Each drive gearbox of a mower bolts to the inside of a plastic wall, and its shaft passes out to the wheel through wet grass. We need a seal between gearbox and wall. Two per mower, 12,000 a year.

Positions are from the shaft axis, u vertical and v along the mower:
- Gearbox face: 46 (u) × 60 (v) mm, corners 5 mm, centred at v −8.
- Shaft nose: 22 mm diameter, through the wall.
- Four steel spacers, 6 mm outside, at u ±14, v −28 and +14. They carry the screws' clamping force and set the gap at 2.48 mm on the shaft axis.
- The wall leans 0.5° over the height of the face, and the seal has to take that up.

Because the wall leans, the gap is not even: 23 mm above and below the shaft it changes by 0.2 mm, so it runs from about 2.28 to 2.68 mm. A 3 mm EPDM sheet is then squeezed by 11% at the open edge and 24% at the tight one. It seals all round, and the spacers stop the screws from crushing it further.

The outline follows the gearbox face. The nose hole is 23 mm, which leaves 0.5 mm round the nose, and the spacer holes are 6.2 mm. The narrowest land, between a spacer hole and the edge, is 4.9 mm.

Everything is flat with straight-through holes, so a steel-rule die cuts it from sheet and no rubber mould is needed. EPDM stands up to water and weather.

The model, in build123d:

```python
"""Motor gasket."""

from build123d import *

GASKET_T = 3
SLEEVE_HOLE = 6.2
GEARBOX = (46, 60, 40)
GEARBOX_SHIFT = -8
NOSE_D = 22
GEARBOX_HOLES = [(u, v) for u in (-14, 14) for v in (-28, 14)]

with BuildPart() as gasket:
    with BuildSketch() as sheet:
        with Locations((0, GEARBOX_SHIFT)):
            RectangleRounded(GEARBOX[0], GEARBOX[1], 5)
        Circle(NOSE_D / 2 + 0.5, mode=Mode.SUBTRACT)
        with Locations(*GEARBOX_HOLES):
            Circle(SLEEVE_HOLE / 2, mode=Mode.SUBTRACT)
    extrude(sheet.sketch, GASKET_T)

result = gasket.part
```
